- Takes heat from the main switch of a drone battery out through its lid. The switch passes about 250 A in a hover and 615 A for seconds.
- Datum: the top of a 0.5 mm thermal strip on the circuit board, 164 mm long and 13 mm wide, over two rows of transistors.
- The board has 3.2 mm holes on the strip's centre line, 152 mm apart, and screws come from below.
- The lid's underside is 49.4 mm above the datum and the lid is 2.5 mm thick. Its window, centred over the strip, is 150 × 38 mm.
- A soft gasket, 2 mm thick when pressed, must seal all round under the window.
- Outside: rain, dust, pesticide mist, rotor downwash.
- 50,000 a year.

Heat has to climb almost 50 mm from a narrow strip to the open air, along the strip's whole length. That is one constant section, so it is extruded in 6063-T6, sawn to 164 mm and anodised.

A 12 mm foot lies on the strip. The web above it is 4.4 mm thick and drops only about 0.3 K per watt (0.042 / (200 × 0.0044 × 0.164)). It thickens toward the foot, where two M3 holes are tapped from below.

The deck is 50 mm wide at 47.4 mm height, which leaves 2 mm for the gasket. Eight fins, 1.4 mm thick and 12 mm high, pass through the window and stand 7.5 mm above the lid. At both ends they are milled away to a length of 147 mm, so that the deck offers a flat land all round. The transistors' temperature is to be measured.

The model, in FreeCAD:

```python
"""Heat sink."""

import FreeCAD as App
import Part
from FreeCAD import Vector

BOTH = (1, -1)
PITCH = {3: 0.5, 4: 0.7, 5: 0.8, 6: 1.0, 8: 1.25, 10: 1.0, 36: 2.0}  # ISO 261
BOARD_THICK = 1.6
PACK_TOP = 38
PACK_WALL = 2.5
PACK_BOARD_Z = -16
SINK_LONG = 164
SINK_W = 50
SINK_FOOT = 12
SINK_SCREW_X = 76
SINK_PAD = 0.5
SINK_WINDOW, SINK_GASKET, SINK_FINS, SINK_FIN, SINK_PITCH = (150, 38), (3, 2), 8, (1.4, 12), 4.8  # gasket: free, squeezed; fin: thick, high


def tapped(x, size, length):
    """Drilled hole with its point, up from the foot; the thread is drawn at the major diameter."""
    r = (size - PITCH[size]) / 2
    depth = length + 2 * PITCH[size]
    thread = Part.makeCylinder(size / 2, length + 1, Vector(x, 0, -1))
    drill = Part.makeCylinder(r, depth - length, Vector(x, 0, length))
    point = Part.makeCone(r, 0, 0.6 * r, Vector(x, 0, depth))
    return thread.multiFuse([drill, point])


SINK_Z = PACK_BOARD_Z + BOARD_THICK + SINK_PAD
SINK_DECK, FIN_LONG = PACK_TOP - PACK_WALL - SINK_GASKET[1] - SINK_Z, SINK_WINDOW[0] - 3


def sink_section():
    """Corners (y, z): a foot on the board, a web, and a deck whose fins stand out through the lid."""
    half = [(SINK_FOOT / 2, 0), (SINK_FOOT / 2, 2), (3.5, 4), (2.2, 14), (2.2, SINK_DECK - 5), (5, SINK_DECK - 3), (SINK_W / 2, SINK_DECK - 2), (SINK_W / 2, SINK_DECK)]
    thick, high = SINK_FIN
    for k in range(SINK_FINS // 2, 0, -1):
        y = (k - 0.5) * SINK_PITCH
        half += [(y + thick / 2, SINK_DECK), (y + thick / 2, SINK_DECK + high), (y - thick / 2, SINK_DECK + high), (y - thick / 2, SINK_DECK)]
    return half + [(-y, z) for y, z in reversed(half)]


def make_heat_sink():
    points = [Vector(-SINK_LONG / 2, y, z) for y, z in sink_section()]
    sink = Part.Face(Part.makePolygon(points + points[:1])).extrude(Vector(SINK_LONG, 0, 0))
    for s in BOTH:  # lands for the gasket
        x = s * (FIN_LONG / 2 + 10)
        sink = sink.cut(Part.makeBox(20, SINK_W + 2, SINK_FIN[1] + 1, Vector(x - 10, -SINK_W / 2 - 1, SINK_DECK)))
    for s in BOTH:
        sink = sink.cut(tapped(s * SINK_SCREW_X, 3, 7))
    return sink.removeSplitter()


result = make_heat_sink()
Part.show(result)
```
